Design the hull of a 75 g toy hovercraft that also floats; 30,000 a year. Room: 220 x 155 mm. Datum: floor, centre plane, y astern.

- Lift motors, 8.5 x 20, upright at x ±26, y -16, face z 35.5; leads leave below; crash 16 N each.
- They give 3.2 L/s at 110 Pa; the cushion needs 64 Pa.
- Lift-off deck: ledge z 30.5, rim z 35.5, 98 wide, y -77 to 43.7, radius 28.2 round motors.
- Its magnets, 8 x 3 x 2, and their mates in the hull, each shut in by clear tape, 13 x 6.5: (±28.5, -64.5) turned 35°, (±40, 38.5).
- Cell, 56 x 17.5 x 6.6, on edge: centre y -23, base z 12; pulled out by hand.
- Circuit board's pad, 14 square: y 29, z 18, turned 45°.
- Cell's connector, 12 x 6 x 4.5, lies on z 22: x -38.5, y 7.6 to 19.5. The board's wire aerial ends at (40, 14), z 22.5; the camera's at (-33, -42), z 21.
- Duct block: y 44 to 77, leaning 3° astern; 80 wide to z 28.5, 110 wide at z 34.
- Camera block: 26 wide, back y -62, base z 25.5.

The hull has to be light, float when holed and take knocks, so I mould it in bead foam and let most mounts grow from its floor. The main walls inside have draft and open upward, so one core forms them.

It is 198 x 138 mm, widest at a seam 25 mm up, where the tool parts. The flat bottom has a recess 2 mm deep behind a 3 mm land, and twelve slots of 13 x 4 mm feed it. They lose about 47 Pa at 3.2 L/s, which leaves the cushion its 64 Pa. 

The pylons taper from 21 to 17 mm, with a fin fore and aft. Their 8.2 mm sockets grip the cans, two flutes pass cooling air, and a slit lets the leads out. The grip alone is not trusted in a crash: each can is also glued with contact cement on the three lands between these openings, about 250 mm2, which at 0.2 MPa hold 50 N against 16 N. The cell's slot is 6.1 mm wide at its floor, so the rails grip it and it still pulls out by hand. The deck's recess is 0.2 mm larger than the deck all round.

The part in CadQuery (millimetres):

```python
"""Hull."""

import math
import cadquery as cq

SIDES = (-1, 1)  # starboard, port
FOAM_DRAFT = 2
FOAM_GAP = 0.2  # between foam pieces that part
HULL_L, HULL_W = 198, 138
BOW_Y = -95
STERN_Y = BOW_Y + HULL_L
RIM_Z, SEAM_Z = 35.5, 25
BILGE_W, RIM_W = 25, 13.5  # how far the bilge and the rim curve in from the seam
SEAM_STEP, HULL_SECTIONS = 0.3, 7
END_RAKE = 1.15  # the bilge curves in so much further at bow and stern
BOW_R, BOW_SHOULDER_R, STERN_R = 76, 54, 32
PANEL_LAND, PANEL_DEPTH, PANEL_SLOPE = 3, 2, 45  # cushion recess in the bottom, and the land that seals it all round
PANEL_FADE_Y = (-62, -41)  # the recess runs out toward the bow
SLOT_L, SLOT_W = 13, 4  # air slots
FRONT_SLOT_X, FRONT_SLOT_Y = (15, 35.5), -30.5
MID_SLOT = (19, 9)
REAR_SLOT_X, REAR_SLOT_Y, REAR_SLOT_PITCH, REAR_SLOTS = 25, 46, 20, 3
VENT_R, VENT_PIP_D, VENT_PIP_DEPTH = 1.3, 0.8, 0.3  # marks of the steam nozzles
RIM_VENTS = ((52.5, 37), (52.5, 12), (52.5, -35), (51, -49), (43.5, -62), (35, -70.5), (25.5, -76), (15.5, -79.3), (5, -80), (42, 83), (14, 85))  # on the port side
LEDGE_VENTS = ((21, 38.5), (47.4, 18), (47.4, -35), (42, -54), (18.5, -68))
BAR_VENT_X, RAIL_VENT_X, RAIL_VENT_Y = (12, 21, 30), 6.1, (-33, -23, -13)
FILL_D, HULL_FILL_Y = 7, 84.5  # mark of the gun that blows the beads in
FLOOR_Z, LEDGE_Z, LEDGE_W = 7, 30.5, 3.5
PLENUM_Y, PLENUM_R = (-58, 31), 5
PLENUM_BOW_R = 20
NECK_W = 61
AFT_W, AFT_Y = 72, (44, 73)
PYLON_TOP, PYLON_D, PYLON_FOOT_D = 32, 17, 21
FIN_W, FIN_L, FIN_FRONT_Z, FIN_BACK_Z = 7, 48, 17, 13
LEAD_WELL_D, LEAD_WELL_Z, LEAD_SLIT_W, LEAD_SLIT_TURN = 6.5, 12, 2.6, 40
RAIL_Z, RAIL_W, RAIL_Y = 20, 18, (-60, 9)
BAR_W, BAR_Y = 68, (-47, -38.5)
PEDESTAL_Z, PEDESTAL_W = 18, 16
POST_X, POST_Y = (17.5, 24.5), (34, 43)
STEP_X, STEP_Y, STEP_Z = (33, 47), (6, 20), 22
INNER_R = 1.5
DECK_W = 98
NOSE_Y, NOSE_FLAT, NOSE_R, NOSE_SHOULDER_R = -78, 1, 60, 34
LIFT_X, LIFT_Y = 26, -16
RING_R = 28.2
EDGE_R = 0.8
BLOCK_W, BLOCK_Y, BLOCK_Z = 26, -62, 25.5
DUCT_Y, DUCT_L = 44, 33
DUCT_R = 27.5
DUCT_DRAFT = 1
DUCT_LEAN = 3  # the block leans back, about its front edge at the rim
DUCT_SEAT_Z, FOOT_W, FOOT_Z = 34, 80, 28.5
MOTOR_L = 20
SOCKET_D, SOCKET_LEAD_IN = 8.2, 0.8
FLUTES, FLUTE_W, FLUTE_R = 3, 3, 5.5  # let the fan's air pass along the can, which its 1.5 W then warm by about 45 K
LIFT_MOTOR_Z = 35.5
MAGNET_L, MAGNET_W, MAGNET_T, MAGNET_PLAY = 8, 3, 2, 0.1
MAGNET_SINK = 0.5  # below the parting in hull and deck: across 1 mm a pair pulls 2.6 N, and all four 10 N against 1.2 N of air
TAPE_L = 13
TAPE_W = 6.5
TAPE_R = 1
TAPE_PLAY = 0.5
MAGNET_SPOTS = ((28.5, -64.5, 35), (40, 38.5, 0))  # x, y, turn on the port side
CELL_L = 56
CELL_Y, CELL_Z = -23, 12  # clear of the camera's boards, and above the water that enters afloat
CELL_SLOT_W, CELL_END_PLAY = 6.1, 1
BOARD_Y = 29
BOARD_TURN = 45
LIFT_AXES = [(side * LIFT_X, LIFT_Y) for side in SIDES]
HULL_VENTS = ((RIM_VENTS, RIM_Z), (LEDGE_VENTS, LEDGE_Z), ([*[(x, sum(BAR_Y) / 2) for x in BAR_VENT_X], *[(RAIL_VENT_X, y) for y in RAIL_VENT_Y]], RAIL_Z))
HULL_FILL = (0, HULL_FILL_Y, RIM_Z)
LIFT_SEAT_Z = LIFT_MOTOR_Z - MOTOR_L
DECK_END = DUCT_Y - 1.5 * FOAM_GAP


def tan(degrees):
    return math.tan(math.radians(degrees))


def middle(span):
    return (span[0] + span[1]) / 2


def length(span):
    return span[1] - span[0]


def boat_plan(width, front, back, front_r, shoulder_r, back_r=0):
    """A plan with a round front, two shoulders and straight sides."""
    half = width / 2
    corner = front + front_r - math.sqrt(front_r**2 - half**2)
    outline = (
        cq.Workplane()
        .moveTo(-half, corner)
        .threePointArc((0, front), (half, corner))
        .lineTo(half, back)
        .lineTo(-half, back)
        .close()
    )
    plan = cq.Sketch().face(outline.val()).vertices("<Y").fillet(shoulder_r).reset()
    if back_r:
        plan = plan.vertices(">Y").fillet(back_r).reset()
    return plan


def patch(x_span, y_span, radius):
    """A rectangle with round corners."""
    return (
        cq.Sketch()
        .push([(middle(x_span), middle(y_span))])
        .rect(abs(length(x_span)), length(y_span))
        .reset()
        .vertices()
        .fillet(radius)
        .reset()
    )


def across(width):
    return -width / 2, width / 2


def drafted(outline, start, end, draft=FOAM_DRAFT):
    """An outline drawn from height start to height end, narrowing on its way (widening, if draft is negative)."""
    return cq.Workplane(origin=(0, 0, start)).placeSketch(outline).extrude(end - start, taper=draft)


def cone(bottom_r, top_r, height, turn=0):
    """A cone that stands on z = 0, with its seam turned away from +x."""
    return cq.Workplane(obj=cq.Solid.makeCone(bottom_r, top_r, height)).rotate((0, 0, 0), (0, 0, 1), turn)


def standing(outline, top, edge=EDGE_R):
    """A drafted wall or post on the hull's floor, with that outline at its top."""
    return drafted(outline, top, FLOOR_Z - 1, -FOAM_DRAFT).faces(">Z").edges().fillet(edge)


def side_profile(points, width):
    """A body of that width whose side view runs through points (y, z)."""
    return cq.Workplane("YZ").polyline(points).close().extrude(width / 2, both=True)


def motor_socket(depth):
    """Push-fit socket for a motor can, with a lead-in; its mouth lies on z = 0."""
    r = SOCKET_D / 2
    return (
        cq.Workplane("XZ")
        .polyline([(0, -depth), (r, -depth), (r, -SOCKET_LEAD_IN), (r + SOCKET_LEAD_IN + 1, 1), (0, 1)])
        .close()
        .revolve(360, (0, 0, 0), (0, 1, 0))
    )


def flute(depth):
    """A channel beside a motor's can, from the socket's mouth on z = 0 down to that depth; it points along +y."""
    return drafted(patch(across(FLUTE_W), (0, FLUTE_R), 0.8), 0.1, -depth, 1)


def magnet_pocket(way):
    """A shallow recess for the tape, and the magnet's seat in its floor."""
    seat = cq.Workplane(origin=(0, 0, way * (MAGNET_SINK + MAGNET_T / 2))).box(MAGNET_L + MAGNET_PLAY, MAGNET_W + MAGNET_PLAY, MAGNET_T)
    return drafted(patch(across(TAPE_L + TAPE_PLAY), across(TAPE_W + TAPE_PLAY), TAPE_R), 0, way * MAGNET_SINK).union(seat)


def both_sides(spots):
    """Those points of the port side, and their twins to starboard."""
    return [(side * x, y) for x, y in spots for side in (SIDES if x else (1,))]


def vent_marks(spots, height):
    """The seven pips that a steam nozzle leaves at each spot, on a face at that height."""
    ring = [(VENT_R * math.cos(math.radians(60 * k)), VENT_R * math.sin(math.radians(60 * k))) for k in range(6)]
    pips = [(x + dx, y + dy) for x, y in spots for dx, dy in [(0, 0), *ring]]
    return (
        cq.Workplane(origin=(0, 0, height - VENT_PIP_DEPTH))
        .pushPoints(pips)
        .circle(VENT_PIP_D / 2)
        .extrude(2 * VENT_PIP_DEPTH)
    )


def ring_mark(diameter):
    """The groove that the rim of a nozzle or fill gun leaves."""
    return (
        cq.Workplane(origin=(0, 0, -VENT_PIP_DEPTH))
        .circle(diameter / 2)
        .circle(diameter / 2 - VENT_PIP_D / 2)
        .extrude(2 * VENT_PIP_DEPTH)
    )


def deck_plan(grow=0.0, back=DECK_END):
    return boat_plan(DECK_W + 2 * grow, NOSE_Y - grow, back, NOSE_R + grow, NOSE_SHOULDER_R + grow)


def deck_spigot(grow, bottom):
    """What of the deck lies below the rim; grown, it is the hull's recess."""
    flat_y, slope = NOSE_Y + NOSE_FLAT - grow, tan(FOAM_DRAFT)
    nose = [
        (flat_y - slope, RIM_Z + 1),
        (flat_y + (RIM_Z - bottom + 1) * slope, bottom - 1),
        (NOSE_Y - 10, bottom - 1),
        (NOSE_Y - 10, RIM_Z + 1),
    ]
    spigot = drafted(deck_plan(grow, DECK_END + grow), RIM_Z, bottom).cut(side_profile(nose, DECK_W))
    ring = cone(RING_R + grow - (RIM_Z - bottom) * slope, RING_R + grow, RIM_Z - bottom, -90)
    for x, y in LIFT_AXES:
        spigot = spigot.union(ring.translate((x, y, bottom)))
    return spigot


def block_room(grow):
    """The camera block's sides and back, widest at the rim; grown, it is the pocket in the hull."""
    outline = patch(across(BLOCK_W + 2 * grow), (NOSE_Y - 10, BLOCK_Y + grow), INNER_R + grow)
    return drafted(outline, RIM_Z, BLOCK_Z)


def hull_plan(inset, rake):
    """The hull's outline, drawn in by inset all round and rake times as far at bow and stern."""
    return boat_plan(HULL_W - 2 * inset, BOW_Y + rake * inset, STERN_Y - rake * inset, BOW_R - inset, BOW_SHOULDER_R - inset, STERN_R - inset)


def cushion():
    """The recess in the flat of the bottom. The flat's middle lies within 1 mm of the centre of mass."""
    flat = SEAM_STEP + BILGE_W
    inset = flat + PANEL_LAND
    outline = hull_plan(inset, (END_RAKE * flat + PANEL_LAND) / inset)
    start, full = PANEL_FADE_Y
    view = [(start - length(PANEL_FADE_Y), -PANEL_DEPTH), (STERN_Y, -PANEL_DEPTH), (STERN_Y, PANEL_DEPTH), (full, PANEL_DEPTH)]
    return drafted(outline, 0, PANEL_DEPTH + 0.5, PANEL_SLOPE).intersect(side_profile(view, HULL_W))


def hull_half(height, curve_in, rake, step):
    """The hull from its seam to that height: quarter ellipses that curve in all round, and rake times as far at the ends."""
    sections = []
    for k in range(HULL_SECTIONS):
        angle = math.radians(90 * k / (HULL_SECTIONS - 1))
        inset = step + curve_in * (1 - math.cos(angle))
        z = SEAM_Z + (height - SEAM_Z) * math.sin(angle)
        sections.append(hull_plan(inset, rake).wires().val().moved(cq.Location((0, 0, z))))
    return cq.Workplane(obj=cq.Solid.makeLoft(sections))


def plenum():
    """The air room in the hull: two fan wells in a tub, a neck past the board, and a room under the ducts."""
    tub = (
        cq.Sketch()
        .push([(0, middle(PLENUM_Y))])
        .rect(DECK_W - 2 * LEDGE_W, length(PLENUM_Y))
        .reset()
        .vertices("<Y")
        .fillet(PLENUM_BOW_R)
        .reset()
        .vertices(">Y")
        .fillet(PLENUM_R)
        .reset()
    )
    room = drafted(tub, LEDGE_Z, FLOOR_Z)
    well = cone(RING_R - LEDGE_W - (LEDGE_Z - FLOOR_Z) * tan(FOAM_DRAFT), RING_R - LEDGE_W, LEDGE_Z - FLOOR_Z, 90)
    for x, y in LIFT_AXES:
        room = room.union(well.translate((x, y, FLOOR_Z)))
    room = room.union(drafted(patch(across(NECK_W), (0, middle(AFT_Y)), PLENUM_R), LEDGE_Z, FLOOR_Z))
    return room.union(drafted(patch(across(AFT_W), AFT_Y, PLENUM_R), LEDGE_Z, FLOOR_Z))


def pylon():
    foot = FLOOR_Z - 1
    post = cone(PYLON_FOOT_D / 2, PYLON_D / 2, PYLON_TOP - foot).translate((0, 0, foot)).faces(">Z").edges().fillet(EDGE_R)
    fin = drafted(patch(across(FIN_W), across(FIN_L), INNER_R), foot, PYLON_TOP)
    reach, root, top = FIN_L / 2 + 1, PYLON_D / 2 - 1, PYLON_TOP - 1
    view = [(-reach, 0), (reach, 0), (reach, FIN_BACK_Z), (root, top), (-root, top), (-reach, FIN_FRONT_Z)]
    return post.union(fin.intersect(side_profile(view, PYLON_D)))


def lead_way(side):
    """The motor's socket, the well under it, the slit for its leads and two flutes, about the axis of a lift fan."""
    way = motor_socket(PYLON_TOP - LIFT_SEAT_Z).translate((0, 0, PYLON_TOP))
    channel = flute(PYLON_TOP - LEAD_WELL_Z - 0.5).translate((0, 0, PYLON_TOP))
    for k in range(1, FLUTES):
        way = way.union(channel.rotate((0, 0, 0), (0, 0, 1), side * LEAD_SLIT_TURN + k * 360 / FLUTES))
    way = way.union(cone(LEAD_WELL_D / 2 - 0.2, LEAD_WELL_D / 2, LIFT_SEAT_Z - LEAD_WELL_Z).translate((0, 0, LEAD_WELL_Z)))
    slit = drafted(patch(across(LEAD_SLIT_W), (0, PYLON_FOOT_D / 2 + 1), 0.5), LEAD_WELL_Z, PYLON_TOP + 1, -1)
    return way.union(slit.rotate((0, 0, 0), (0, 0, 1), side * LEAD_SLIT_TURN))


# Bilge and rim, which meet at the seam, and the cushion's recess
hull = hull_half(0, BILGE_W, END_RAKE, SEAM_STEP).union(hull_half(RIM_Z, RIM_W, 1, 0)).cut(cushion())

# Recess for the deck, and the plenum under it
hull = hull.cut(deck_spigot(FOAM_GAP, LEDGE_Z)).cut(plenum())

# Pylons of the lift motors, with a fin fore and aft
lift_pylon = pylon()
for x, y in LIFT_AXES:
    hull = hull.union(lift_pylon.translate((x, y, 0)))

# Rails of the cell, cross bar, board pedestal, posts and side steps
hull = hull.union(standing(patch(across(RAIL_W), RAIL_Y, INNER_R), RAIL_Z))
hull = hull.union(standing(patch(across(BAR_W), BAR_Y, INNER_R), RAIL_Z))
pedestal = standing(patch(across(PEDESTAL_W), across(PEDESTAL_W), INNER_R), PEDESTAL_Z)
hull = hull.union(pedestal.rotate((0, 0, 0), (0, 0, 1), BOARD_TURN).translate((0, BOARD_Y, 0)))
for side in SIDES:
    hull = hull.union(standing(patch([side * x for x in POST_X], POST_Y, INNER_R), LEDGE_Z))
    hull = hull.union(standing(patch([side * x for x in STEP_X], STEP_Y, INNER_R), STEP_Z))
cell_slot = patch(across(CELL_SLOT_W), (CELL_Y - CELL_L / 2 - CELL_END_PLAY, CELL_Y + CELL_L / 2 + CELL_END_PLAY), 1)
hull = hull.cut(drafted(cell_slot, CELL_Z, RAIL_Z + 0.1, -1))
hull = hull.cut(drafted(cell_slot, RAIL_Z - SOCKET_LEAD_IN, RAIL_Z + 0.1, -45))

# Seats of the duct block, which slope with its draft, and of the camera block
for width, z in ((4 * DUCT_R, DUCT_SEAT_Z), (FOOT_W, FOOT_Z)):
    seat = patch(across(width + 2 * FOAM_GAP), (-FOAM_GAP, DUCT_L + FOAM_GAP), FOAM_GAP)
    hull = hull.cut(
        drafted(seat, 0, RIM_Z - z + 3, -2 * FOAM_DRAFT)
        .rotate((0, 0, 0), (1, 0, 0), DUCT_DRAFT)
        .translate((0, DUCT_Y, z))
        .rotate((0, DUCT_Y, RIM_Z), (1, DUCT_Y, RIM_Z), -DUCT_LEAN)
    )
hull = hull.cut(block_room(FOAM_GAP).intersect(deck_spigot(FOAM_GAP, BLOCK_Z)))

# Air slots
slot_top = FLOOR_Z + 0.5
long_slots = both_sides([*[(x, FRONT_SLOT_Y) for x in FRONT_SLOT_X], MID_SLOT])
rear_slots = both_sides([(REAR_SLOT_X, REAR_SLOT_Y + (k - (REAR_SLOTS - 1) / 2) * REAR_SLOT_PITCH) for k in range(REAR_SLOTS)])
for spots, turn in ((long_slots, 90), (rear_slots, 0)):
    hull = hull.cut(
        cq.Workplane(origin=(0, 0, slot_top))
        .pushPoints(spots)
        .slot2D(SLOT_L, SLOT_W, turn)
        .extrude(-slot_top, taper=FOAM_DRAFT)
    )

# Motor sockets, magnet pockets and the marks of the steam nozzles
for side in SIDES:
    hull = hull.cut(lead_way(side).translate((side * LIFT_X, LIFT_Y, 0)))
    for x, y, turn in MAGNET_SPOTS:
        hull = hull.cut(magnet_pocket(-1).rotate((0, 0, 0), (0, 0, 1), side * turn).translate((side * x, y, LEDGE_Z)))
for spots, z in HULL_VENTS:
    hull = hull.cut(vent_marks(both_sides(spots), z))
hull = hull.cut(ring_mark(FILL_D + 1).translate(HULL_FILL))

result = hull
```
